This part joins both hips of a 60 kg walking robot to its trunk; 20 a year. Origin midway between the hip axes, in the back plate's front plane; x left, y back, z up, mm.

- Hip drives at x = ±125, cases 82 diameter behind y = 5: spigot 57; on circle 70, M4 threads every 60° from 15° and 4 mm dowels at −15° and 225° (left hip, from the front; right mirrored).
- Hip links turn ahead of y = −0.5. Their M6 screws, (±36, ±36) from each axis, enter from behind.
- Back plate: rear face y = 10, lower edge z = 53; at z = 65, M5 at x = ±52, ±76, dowels 5 at ±64.
- Gussets ahead: x = ±25, M5 at z = ±30.
- Boxes behind, M3: (−61.7, −19.9), (−40.3, 19.9), (40, −22), (62, 22). Keel ahead, M3: (±9, −28). One cable passes at (7, 30).

Peaks at one hip: 430 N up, 150 N m about y, 300 about x.

Two hips 250 mm apart load the trunk through one piece, so stiffness counts most. I mill a ribbed beam from a 7075 block, 104 mm high and 28 mm deep, and anodise it.

The drives' mounting face at y = 5 sets the front wall: 5 mm. Behind it, drums of 94 mm outside diameter surround the cases with 0.2 mm of play all round. Rails 12 mm high run along top and bottom. At 150 N m each carries 150 / 0.092 = 1.6 kN, about 5 MPa on 12 × 28 mm.

Ribs 12 mm wide at x = ±25 take the gussets' screws through the full depth. The pockets between are open to the back and hold the two boxes; the middle one has a window for the cable.

Two 10 mm tabs rise behind the back plate. Their dowel holes are reamed together with the plate's. Four 14 mm ways round each hip let the M6 heads and the key pass.

The part in CadQuery (millimetres):

```python
"""Pelvis. A deep ribbed beam with a drum round each hip roll drive. Its tabs hold it to the back plate, and two gussets to the battery floor.
Drawn in the robot's coordinates, with the same axes: the brief's origin lies here at (0, 57, 1120)."""

import math
import cadquery as cq


def sin(degrees):
    return math.sin(math.radians(degrees))


def cos(degrees):
    return math.cos(math.radians(degrees))


HIP_X = 125
ROLL_Z = 1120
CLEAR = {3: 3.4, 4: 4.5, 5: 5.5}  # ISO 273 medium
SUNK_HEAD, LEAD_IN, SLIP = 2.24, 0.5, 0.04  # ISO 10642 head over thread; chamfer of seats; play of pilots and bonded seats
DOWEL_FIT = 0.02

# The hip roll drive
OD = 82  # of the reducer's case
SPIGOT = 57  # its pilot in the wall that it is bolted to
MOUNT_CIRCLE, MOUNT_COUNT, MOUNT_M, MOUNT_START = 70, 6, 4, 30  # case to wall
PIN_CIRCLE, PIN_D, PIN_ANGLES = 70, 4, (60, 300)  # dowels that take the torque from the case to its wall

BACK_Y, BACK_T = 57, 10  # inner face and thickness of the back plate
PELVIS_R, PELVIS_H, PELVIS_T, PELVIS_WEB = 47, 52, 28, 5  # radius round a hip roll drive, half height, depth; its front wall
PELVIS_RAIL, PELVIS_TAB = 12, (44, 84, 1196)  # width of its rails and ribs; x from, x to and top of the tabs behind the back plate
GUSSET_X = 25

ROLL_SPIN = -75  # a hip roll drive's sockets face up, and their hood leaves the ways for the driver free
KEEL_SCREWS = [(x, 1092) for x in (-9, 9)]
TAB_Z = 1185
TAB_SCREWS = (52, 76)
TAB_DOWEL = 64
GUSSET_BACK = (1090, 1150)
ROLL_SCREWS = 36
UNITS = {"Brake resistor": ((-51, ROLL_Z), (21.4, 39.7)), "Radio stop": ((51, ROLL_Z), (22, 44))}  # centre; spacing of the screws


def countersunk(m):
    """Hole, head and angle of a clearance hole for an ISO 10642 screw."""
    return CLEAR[m], SUNK_HEAD * m, 90


def block(x0, x1, y0, y1, z0, z1):
    return cq.Workplane("XY").box(x1 - x0, y1 - y0, z1 - z0, centered=False).translate((x0, y0, z0))


def window(x0, x1, z0, z1, y0, y1):
    return block(x0, x1, y0, y1, z0, z1).edges("|Y").fillet(8)


def from_front(y, x=0, z=0):
    """A workplane in (x, z) that looks to the front; holes run to the back."""
    return cq.Workplane("XZ", origin=(x, y, z))


def from_back(y, x=0, z=0):
    """A workplane in (z, x) that looks to the back; holes run to the front."""
    return cq.Workplane("ZX", origin=(x, y, z))


web, y1, low, top, taper = BACK_Y + PELVIS_WEB, BACK_Y + PELVIS_T, ROLL_Z - PELVIS_H, ROLL_Z + PELVIS_H, 12
apex, (x0, x1, tab), rib = HIP_X + PELVIS_R / sin(taper), PELVIS_TAB, PELVIS_RAIL / 2
bend, bay = apex - PELVIS_H * cos(taper) / sin(taper), (low + PELVIS_RAIL, top - PELVIS_RAIL)
round_x, round_z = HIP_X + PELVIS_R * sin(taper), PELVIS_R * cos(taper)

# One half of the beam, with its tab
half = (
    from_front(BACK_Y)
    .moveTo(0, low)
    .lineTo(bend, low)
    .lineTo(round_x, ROLL_Z - round_z)
    .threePointArc((HIP_X + PELVIS_R, ROLL_Z), (round_x, ROLL_Z + round_z))
    .lineTo(bend, top)
    .lineTo(x1, top)
    .lineTo(x1, tab)
    .lineTo(x0, tab)
    .lineTo(x0, top)
    .lineTo(0, top)
    .close()
    .extrude(-PELVIS_T)
)
half = half.edges("|Y").filter(lambda e: abs(e.Center().x - bend) < 1).fillet(30)
half = half.edges("|Y").filter(lambda e: abs(e.Center().z - top) < 0.1 and x0 - 1 < e.Center().x < x1 + 1).fillet(8)
half = half.edges("|Y and >Z").fillet(6)
for y in (BACK_Y, BACK_Y + 2 * BACK_T):
    half = half.cut(block(-1, HIP_X, y, y + BACK_T, top, tab + 1))
half = half.cut(window(GUSSET_X + rib, 73, *bay, web, y1))

# Seat of the hip roll drive
half = (
    half.copyWorkplane(from_front(BACK_Y, HIP_X, ROLL_Z))
    .rarray(2 * ROLL_SCREWS, 2 * ROLL_SCREWS, 2, 2)
    .hole(14)  # ways for the driver
    .copyWorkplane(from_back(y1, HIP_X, ROLL_Z))
    .hole(OD + 0.4, y1 - web)
    .copyWorkplane(from_back(web, HIP_X, ROLL_Z))
    .cskHole(SPIGOT + SLIP, SPIGOT + SLIP + 2 * LEAD_IN, 90)
    .copyWorkplane(from_front(BACK_Y, HIP_X, ROLL_Z))
    .polarArray(MOUNT_CIRCLE / 2, ROLL_SPIN + MOUNT_START, 360, MOUNT_COUNT)
    .cskHole(*countersunk(MOUNT_M))
    .copyWorkplane(from_front(BACK_Y, HIP_X, ROLL_Z))
    .pushPoints([(PIN_CIRCLE / 2 * cos(ROLL_SPIN + a), PIN_CIRCLE / 2 * sin(ROLL_SPIN + a)) for a in PIN_ANGLES])
    .hole(PIN_D + DOWEL_FIT)
)

# Screws of the gusset and the tab
half = (
    half.copyWorkplane(from_back(y1))
    .pushPoints([(z, GUSSET_X) for z in GUSSET_BACK])
    .cskHole(*countersunk(5))
    .copyWorkplane(from_back(BACK_Y + 2 * BACK_T))
    .pushPoints([(TAB_Z, x) for x in TAB_SCREWS])
    .cskHole(*countersunk(5))
    .copyWorkplane(from_back(BACK_Y + 2 * BACK_T))
    .pushPoints([(TAB_Z, TAB_DOWEL)])
    .hole(5 + DOWEL_FIT)
)

pelvis = half.mirror("YZ", (0, 0, 0), union=True)
pelvis = pelvis.cut(window(rib - GUSSET_X, GUSSET_X - rib, *bay, web, y1))
pelvis = pelvis.cut(window(rib - GUSSET_X, GUSSET_X - rib, KEEL_SCREWS[0][1] + 10, bay[1], BACK_Y - 1, web + 1))

# Two screws on a diagonal for each unit
unit_screws = [(x + k * u / 2, z + k * v / 2) for (x, z), (u, v) in UNITS.values() for k in (-1, 1)]
pelvis = (
    pelvis.copyWorkplane(from_front(BACK_Y))
    .pushPoints(unit_screws)
    .cskHole(*countersunk(3))
    .copyWorkplane(from_front(BACK_Y))
    .pushPoints(KEEL_SCREWS)
    .hole(CLEAR[3])
)

result = pelvis
```
